Three tubes and an air inlet enter a solvent bottle through this piece, which sits on the glass rim and stays still while a collar turns round it. Take the rim face as zero. A 26 x 2 O-ring seals there against 0.3 bar. The collar's lip pushes down at 6 mm with up to 270 N; it is 3 mm thick with a 28.3 mm bore. Three sprung nubs in it stand in to 27.4 mm between 8.25 and 8.55, ramped 45° above, and must catch the piece yet let it snap out by hand. It has to pass through 35 mm inside the collar's thread.

The four fittings are 1/4-28, enter 8.4 mm and seal on a flat floor; the last 2 mm of each is plain, 5.1 across. Their heads are up to 10.5 mm wide, and tubes are up to 3.175 mm. Methanol and acetonitrile vapour, and autoclaving at 121 °C, are normal. Our lathe can't cut face grooves. Make 5,000 a year.

PTFE stands the solvents and the autoclave, and lets the collar slide. It can't be injected, so the piece is turned from rod, then milled, drilled and tapped.

The 34.8 flange passes the collar's thread. A 28 journal centres the lip with 0.15 a side. Above the nubs a 28 bead overlaps them by 0.3 a side, ramped 30° for entry and 45° for removal, and leaves 0.3 of axial play.

The ports lie on a 16.4 circle, 11.6 apart, so the heads clear each other and each 6.9 mouth stays on the 27.2 boss. Each is 8.4 deep but tapped only to 7, which leaves room under the tap. The 3.3 hole passes the tube and leaves a flat ring for sealing. Below the floor 3.1 mm remains.

The O-ring groove is milled, 1.55 deep for about 20% squeeze. It is 2.8 wide, so the ring fills about 70% and can swell.

The part in CadQuery (millimetres):

```python
"""Insert."""

from math import radians, tan
import cadquery as cq

UNF_D = 6.35
PORT_DEPTH, TAP_DEPTH, TAP_DRILL, PASSAGE_D = 8.4, 7, 5.5, 3.3
PORT_MOUTH = 6.9
LIP_T = 3
RAMP_IN = 30
RAMP_OUT = 45
BOSS_D, BOSS_PROUD, BOSS_ROUND = 27.2, 2.5, 0.8
BEAD_D, BEAD_PROUD, BEAD_LAND = 28, 0.15, 0.3
BEAD_RAMP, BEAD_BACK = ((BEAD_D - BOSS_D) / 2 / tan(radians(angle)) for angle in (RAMP_IN, RAMP_OUT))
JOURNAL_H = 1.3  # centres the insert in the lip, below the nubs
PORTS, PORT_CIRCLE = 4, 16.4
FLANGE_D, FLANGE_T, FLANGE_CHAMFER = 34.8, 6, 0.4  # passes the crests of the collar's thread
GROOVE_D, GROOVE_W, GROOVE_DEPTH = 27.3, 2.8, 1.55
INSERT_H = FLANGE_T + LIP_T + BOSS_PROUD
BEAD_Z = FLANGE_T + LIP_T + BEAD_PROUD
PORT_R = PORT_CIRCLE / 2

boss_r, bead_r, flange_r = BOSS_D / 2, BEAD_D / 2, FLANGE_D / 2
body = (
    cq.Workplane("XZ")
    .polyline([(0, 0), (flange_r, 0), (flange_r, FLANGE_T - FLANGE_CHAMFER), (flange_r - FLANGE_CHAMFER, FLANGE_T),
               (bead_r, FLANGE_T), (bead_r, FLANGE_T + JOURNAL_H), (boss_r, FLANGE_T + JOURNAL_H + BEAD_BACK),
               (boss_r, BEAD_Z - BEAD_BACK), (bead_r, BEAD_Z), (bead_r, BEAD_Z + BEAD_LAND),
               (boss_r, BEAD_Z + BEAD_LAND + BEAD_RAMP), (boss_r, INSERT_H), (0, INSERT_H)])
    .close()
    .revolve(360, (0, 0, 0), (0, 1, 0))
    .faces(">Z").edges().fillet(BOSS_ROUND)
)

# O-ring groove
groove = cq.Workplane("XY").circle(GROOVE_D / 2 + GROOVE_W).circle(GROOVE_D / 2).extrude(GROOVE_DEPTH)
body = body.cut(groove)

body = (
    body.faces(">Z").workplane(origin=(0, 0, INSERT_H))
    .polarArray(PORT_R, 0, 360, PORTS)
    .cboreHole(PASSAGE_D, TAP_DRILL, PORT_DEPTH)
    .faces(">Z").workplane(origin=(0, 0, INSERT_H))
    .polarArray(PORT_R, 0, 360, PORTS)
    .cskHole(UNF_D, PORT_MOUTH, 90, depth=TAP_DEPTH)
)

result = body
```
